A table's backrest swings through 15° on a 16 mm shoulder screw. On the side that locates the backrest sideways, a bearing housing is needed in the backrest's steel side tube, which is 30 mm wide, 40 mm deep and has 4 mm walls. From the tube's middle plane, a fixed plate lies 21 mm to one side and a washer face 21 mm to the other. Two flanged plain bushes go in, one from each end: 16 mm bore, 18 mm outside, 12 mm long including a 1 mm flange. Sideways play should be about 1 mm. The hinge sees up to 3.9 kN and turns slowly, a few times a day. 200 are needed a year.

A 4 mm tube wall is too thin to seat a bush, so a turned sleeve goes through the tube and is welded in. Mild steel S235 matches the tube and welds easily.

The space between plate and washer is 42 mm. Two 1 mm flanges and 1 mm of play leave 39 mm for the sleeve. It stands 4.5 mm out of the tube each side, which gives room for a weld all round.

The outside is 24.9 mm, which leaves a 3.45 mm wall round the 18 mm seat and 7.5 mm of the tube's depth above and below. Each bush bears over 11 mm, so pressure is 3,900 / (2 × 11 × 16) = 11 MPa, light for a plain bush.

Welding pulls the bore out of round, so it is turned to 17.5 mm first and reamed to 18 H7 afterwards; the model shows it reamed. Edges are broken by 0.5 mm to start the bushes.

The model, in build123d:

```python
"""Hinge sleeve, along z from one end; the tube's middle plane lies at z = 19.5."""

from build123d import *

SLEEVE_D = 25
SLEEVE_BORE = 18
HINGE_SLEEVE_LENGTH = 39


def stepped(steps, bore=0, edge=0.5):
    """Half the section of a turned piece: (diameter, length) from z = 0 up, with its end edges broken."""
    inner = [(bore / 2 + edge, 0), (bore / 2, edge)] if bore else [(0, 0)]
    points, z = [], 0
    for d, length in steps:
        points += [(d / 2, z), (d / 2, z + length)]
        z += length
    first, last = points[0][0], points[-1][0]
    points = [(first - edge, 0), (first, edge), *points[1:-1], (last, z - edge), (last - edge, z), *((r, z - h) for r, h in inner), *inner[::-1]]
    return Plane.XZ * Face(Wire.make_polygon(points))


def sleeve_steps(length):
    return [(SLEEVE_D - 0.1, length)]


with BuildPart() as sleeve:
    revolve(stepped(sleeve_steps(HINGE_SLEEVE_LENGTH), SLEEVE_BORE), Axis.Z)

result = sleeve.part
```
